Each of a marking machine's two axes finds its home position with a small lever switch, and this piece holds that switch off a wall; 2,400 are needed a year. Take the wall's face as datum, with the origin midway between its two M3 screw holes, which are 9 mm apart on a level line. The screws can only be turned from the far side of the wall. The switch lies flat, 7.5 mm below the screws, on two M2 screws 9.5 mm apart. Their row runs parallel to the wall, 13 mm out from it and centred 6 mm to one side. The trip point must be adjustable over about 1 mm in all, square to the wall. The lever's force is negligible, but the machine vibrates at 82 Hz.

A foot against the wall and a shelf under the switch: one bend in 1.5 mm steel, laser cut and zinc plated.

As the M3 screws come from behind the wall, the foot must hold the threads. It has two 4.2 mm holes for self-clinching nuts, and its upper edge is rounded about them at 5 mm radius. M3 nuts of this kind want 4.8 mm from the hole's centre to the edge; a radius of 4.5 mm, half the screws' pitch, would be 0.3 mm too little, and the edge might bulge and the nut hold less firmly. The bracket's nearer side lies 5 mm from a hole's centre as well. The shelf's underside is 9 mm below the screws, which puts its top at the 7.5 mm asked for. It reaches 17 mm from the wall, past the switch's screw row.

The two M2 holes are slots, 2.2 mm wide with 1.4 mm of travel square to the wall. The switch is slid to its trip point and clamped there, so the bend needs no close tolerance.

The model, in CadQuery:

```python
"""Switch bracket. The foot lies on x = 0 with its two screws at z = 0; the switch lies on the shelf, where slots let its trip point be set."""

import cadquery as cq

SIDES = (-1, 1)
CLINCH = {3: 4.2, 4: 5.4}  # holes for self-clinching nuts
CLINCH_EDGE = 5  # from the centre of an M3 nut's hole to the sheet's edge; the nut needs 4.8
SKIN = 1.5
SWITCH_PITCH = 9.5
SWITCH_OUT = 13
SWITCH_SHIFT = 6
SWITCH_SCREW_PITCH = 9
SWITCH_DROP = 9
SWITCH_SETTING = 1.4


def bent_sheet(t, radius, drop, length, start, end):
    """A sheet bent from the foot to the shelf, with that outer radius, from y = start to y = end."""
    return (
        cq.Workplane("XZ", origin=(0, end, 0))
        .moveTo(0, 0)
        .lineTo(0, radius - drop)
        .tangentArcPoint((radius, -drop), relative=False)
        .lineTo(length, -drop)
        .lineTo(length, t - drop)
        .lineTo(radius, t - drop)
        .tangentArcPoint((t, radius - drop), relative=False)
        .lineTo(t, 0)
        .close()
        .extrude(end - start)
    )


SWITCH_SCREWS = [(SWITCH_OUT, -SWITCH_SHIFT + s * SWITCH_PITCH / 2) for s in SIDES]

bracket = bent_sheet(SKIN, 2 * SKIN, SWITCH_DROP, SWITCH_OUT + 4, -SWITCH_SHIFT - 9, SWITCH_SCREW_PITCH / 2 + CLINCH_EDGE)

foot = cq.Workplane("YZ").slot2D(SWITCH_SCREW_PITCH + 2 * CLINCH_EDGE, 2 * CLINCH_EDGE).extrude(SKIN)
foot_holes = (
    cq.Workplane("YZ")
    .pushPoints([(s * SWITCH_SCREW_PITCH / 2, 0) for s in SIDES])
    .circle(CLINCH[3] / 2)
    .extrude(SKIN)
)
switch_slots = (
    cq.Workplane("XY", origin=(0, 0, -SWITCH_DROP))
    .pushPoints(SWITCH_SCREWS)
    .slot2D(SWITCH_SETTING + 2.2, 2.2)
    .extrude(SKIN)
)

result = bracket.union(foot).cut(foot_holes).cut(switch_slots)
```
